This plate presses a rubber pad down round five robot cables.

Interfaces, from the pad's centre:
- pad 68 × 42 mm with fully rounded ends, to be covered completely
- two M4 screws at x = ±27, y = 0, standing on spacers that stop the plate at the right height
- five rubber collars rise from the pad on a 12 mm radius, at 0°, 72°, 144°, 216° and 288°; four are 9.3 mm in diameter, the one at 144° is 10.3 mm

Load: the squeezed rubber pushes back with an estimated 1 MPa, about 2 kN in all. The plate must not take a permanent bend, or the middle cables lose their grip.

It lies dry inside the robot's column, and the cables touch nothing else nearby. One per robot, 300 a year.

The load is a bending load: 2 kN spread between two screws 54 mm apart. That gives about 2,000 × 54 / 8 = 13,500 N·mm in the middle, where two cable holes leave only 23 mm of the width.

In aluminium 6061-T6 at 6 mm the stress there is 13,500 / (23 × 6² / 6) ≈ 98 MPa, well below the yield of about 240. At 3 mm it would be four times as much, and the plate would stay bent.

The outline repeats the pad, so the rubber is pressed right to its edge. The cable holes are 9.5 and 10.5 mm, 0.2 mm over the collars, so that rubber lines them. The screw holes are 4.5 mm, smaller than the spacers they stand on.

It is laser-cut and then tumbled, which takes the burr off edges near the cables. It needs no other machining.

CAD program (FreeCAD, mm):

```python
"""Turret gland plate."""

import math
import FreeCAD as App
import Part
from FreeCAD import Vector


class Gland:
    """A rubber grommet that two screws squeeze under an oval plate."""

    def __init__(self, size, screws, plate, cables):
        self.size = size  # length, width
        self.screws = screws
        self.plate = plate
        self.cables = cables  # diameter, place


CLEARANCE = {3: 3.4, 4: 4.5, 5: 5.5, 6: 6.6, 8: 9, 10: 11}
TRUNK = 7
WRIST_TRUNK = 8
CABLE_ROOM = 2.5


def polar(radius, angle):
    return radius * math.cos(math.radians(angle)), radius * math.sin(math.radians(angle))


def grid(xs, ys):
    return [(x, y) for x in xs for y in ys]


HOLDER_THICK = 6
HOLDER_CABLES = [polar(12, 72 * k) for k in range(5)]  # J1 power, J3 power, wrist trunk, J2 power, signal trunk
TURRET_GLAND = Gland((68, 42), grid((-27, 27), (0,)), HOLDER_THICK, tuple(zip((TRUNK, TRUNK, WRIST_TRUNK, TRUNK, TRUNK), HOLDER_CABLES)))


def slot(length, width):
    r = width / 2
    x = length / 2 - r
    return Part.Face(Part.Wire([
        Part.LineSegment(Vector(-x, -r, 0), Vector(x, -r, 0)).toShape(),
        Part.Arc(Vector(x, -r, 0), Vector(x + r, 0, 0), Vector(x, r, 0)).toShape(),
        Part.LineSegment(Vector(x, r, 0), Vector(-x, r, 0)).toShape(),
        Part.Arc(Vector(-x, r, 0), Vector(-x - r, 0, 0), Vector(-x, -r, 0)).toShape(),
    ]))


def plate(edge, holes, thickness):
    """Makes a flat piece with (diameter, places) holes."""
    body = edge.extrude(Vector(0, 0, thickness))
    for d, points in holes:
        for x, y in points:
            body = body.cut(Part.makeCylinder(d / 2, thickness, Vector(x, y, 0)))
    return body


def cable_holes(gland, grow):
    return [(d + grow, [at]) for d, at in gland.cables]


gland = TURRET_GLAND

follower = plate(slot(*gland.size), [*cable_holes(gland, CABLE_ROOM), (CLEARANCE[4], gland.screws)], gland.plate)

result = follower
Part.show(result)
```
